- The lower journal on which a robot arm's shoulder swings, ±90°.
- Datum: the mouth of the bearing's seat in a fixed disc below the shoulder.
- Bearing: 25 × 37 × 7, flush with the datum. Its inner ring is 28.8 across at the shoulder, and the outer ring must not be touched.
- The shoulder's underside is 2 above the datum. It is printed nylon, with a bored seat of 25, 14.5 deep.
- Below the bearing the disc has a bore of 21. An angle sensor sits under the disc, on the axis. It reads a magnet of 6 × 3 whose face must lie 12 below the datum.
- Loads: the arm's weight, about 65 N, and 300 N sideways if the arm snags.
- Damp. 40 a year.

The bearing journal, the shank in the nylon and the magnet must share one axis, so I turn all three from bar in one chucking. The load is small and 6061-T6 is plenty.

The shank is 14 long and knurled to 25.08, so it bites into the 25 seat. At 300 N the nylon sees about 5.5 MPa at the seat's mouth, counting the tilt.

A collar 2 thick keeps shoulder and disc apart and stands on the bearing. At 28.5 across it touches only the inner ring. The journal is 25 and 7 long, chamfered to start the bearing.

Below it a nose of 12 reaches into the disc's bore with room all round. Its end, 5 further down, has a pocket of 6.1 × 3, which puts the glued-in magnet flush at 12.

The part in CadQuery (millimetres):

```python
"""Lower trunnion. z = 0 is the mouth of the bearing's seat, and z points down."""

import cadquery as cq

LEAD_IN = 0.5  # chamfer on the journal's end

BEARING_6805_BORE, BEARING_6805_WIDTH = 25, 7
MAGNET_D, MAGNET_H = 6, 3
COLLAR_D = 28.5
NOSE_D, NOSE_L = 12, 5  # the end that holds the encoder's magnet
TRUNNION_SHANK, TRUNNION_COLLAR = 14, 2


def trunnion_profile():
    """Its shank is knurled, and bites into the nylon."""
    r, width, top = BEARING_6805_BORE / 2, BEARING_6805_WIDTH, -TRUNNION_COLLAR
    shank = r + 0.04
    return [
        (shank - 1, top - TRUNNION_SHANK),
        (shank, top - TRUNNION_SHANK + 1),
        (shank, top),
        (COLLAR_D / 2, top),
        (COLLAR_D / 2, 0),
        (r, 0),
        (r, width - LEAD_IN),
        (r - LEAD_IN, width),
    ]


def nose_profile(start):
    end = start + NOSE_L
    return [
        (NOSE_D / 2, start),
        (NOSE_D / 2, end),
        (MAGNET_D / 2 + 0.05, end),
        (MAGNET_D / 2 + 0.05, end - MAGNET_H),
        (0, end - MAGNET_H),
    ]


profile = trunnion_profile()
result = (
    cq.Workplane("XZ")
    .polyline([(0, profile[0][1]), *profile, *nose_profile(BEARING_6805_WIDTH)])
    .close()
    .revolve(360, (0, 0, 0), (0, 1, 0))
)
```
